A 25 mm rod slides out of an electric leg through this part, which closes the barrel's upper end, guides the rod and keeps dust out. It holds a bought wiper for a 31 mm groove, 4 mm wide, and a bronze bush of 28 mm outside diameter and 14 mm length; the barrel is 50 mm outside with a centring bore 36 mm wide and 3 mm deep, and four M4 screws on a 42 mm circle go into its wall. A rubber ring of 34 x 26 mm inside the barrel may push on it with 11 kN, and in a severe overrun the other way a 42 mm housing on the rod's end can come down on its outer face. The yearly need is 180.

Bush, wiper and barrel spigot must share one axis, so this is a turned part in 6061-T6, 20 mm long plus a 2 mm spigot of 35.96 mm.

The bush is pressed in from the barrel side, where a shoulder stops it. The wiper snaps into a closed groove that starts 2 mm below the outer face. Between the two the bore is 26 mm, so only the bush and the wiper touch the rod.

The housing overlaps the screw circle, so the M4 heads must lie below the face. I mill four pockets, 4.5 mm deep and open to the side, which leave 1.5 mm of wall to the wiper's groove. A push of 11 kN from the buffer puts 2,750 N on each screw, or 313 MPa, so they must be grade 8.8 at least. The cap is then anodised.

The part in build123d (millimetres):

```python
"""Front cap, drawn upside down: z = 0 is its outer face, and the barrel lies toward +z."""

from math import cos, radians, sin
from build123d import *

FIT = 0.04
LEAD = 0.5
CLEAR = {3: 3.4, 4: 4.5, 5: 5.5, 6: 6.6, 10: 11}
HEADS = {4: (8, 4.5), 5: (9.5, 5.5)}  # counterbores for cap screws: diameter, depth
BARREL_D = 50
PORT_R = 21
SPIGOT_D, SPIGOT_H = 36, 2  # centres each cap in the barrel
FRONT_CAP_L = 20
BUSH_D = 28
BUSH_L = 14
WIPER_D = 31
WIPER_T = 4
WIPER_LAND_D = 27.5
WIPER_LAND = 2
ROD_CLEAR = 26
ON_Z = (Align.CENTER, Align.CENTER, Align.MIN)


def polar(r, angle):
    return Vector(r * cos(radians(angle)), r * sin(radians(angle)))


PORTS = [polar(PORT_R, 45 + 90 * k) for k in range(4)]


def boss(d, z0, z1, mode=Mode.ADD):
    with Locations((0, 0, z0)):
        Cylinder(d / 2, z1 - z0, align=ON_Z, mode=mode)


def bore(d, z0, z1):
    boss(d, z0, z1, Mode.SUBTRACT)


def lead_in(part, *rims, size=LEAD):
    """Chamfers the round edges about z, each given as diameter and height."""
    rounds = [e for e in part.edges().filter_by(GeomType.CIRCLE) if abs(e.arc_center.X) + abs(e.arc_center.Y) < 0.01]
    chamfer([e for e in rounds if any(abs(2 * e.radius - d) + abs(e.arc_center.Z - z) < 0.01 for d, z in rims)], size)


def cap(part, length):
    """A cap on z = 0 with its spigot toward the barrel."""
    boss(BARREL_D, 0, length)
    boss(SPIGOT_D - FIT, length, length + SPIGOT_H)
    lead_in(part, (SPIGOT_D - FIT, length + SPIGOT_H))
    with Locations(*PORTS):
        bore(CLEAR[4], 0, length)


top = FRONT_CAP_L + SPIGOT_H
with BuildPart() as part:
    cap(part, FRONT_CAP_L)
    bore(ROD_CLEAR, 0, top)
    bore(BUSH_D, top - BUSH_L, top)
    bore(WIPER_LAND_D, 0, WIPER_LAND)
    bore(WIPER_D, WIPER_LAND, WIPER_LAND + WIPER_T)
    lead_in(part, (BUSH_D, top), (WIPER_LAND_D, 0), (BARREL_D, 0))
    with BuildSketch():  # the screws' heads lie below the face
        with PolarLocations(BARREL_D / 2, len(PORTS), start_angle=45):
            SlotCenterToCenter(BARREL_D - 2 * PORT_R, HEADS[4][0])
    extrude(amount=HEADS[4][1], mode=Mode.SUBTRACT)

result = part.part
```
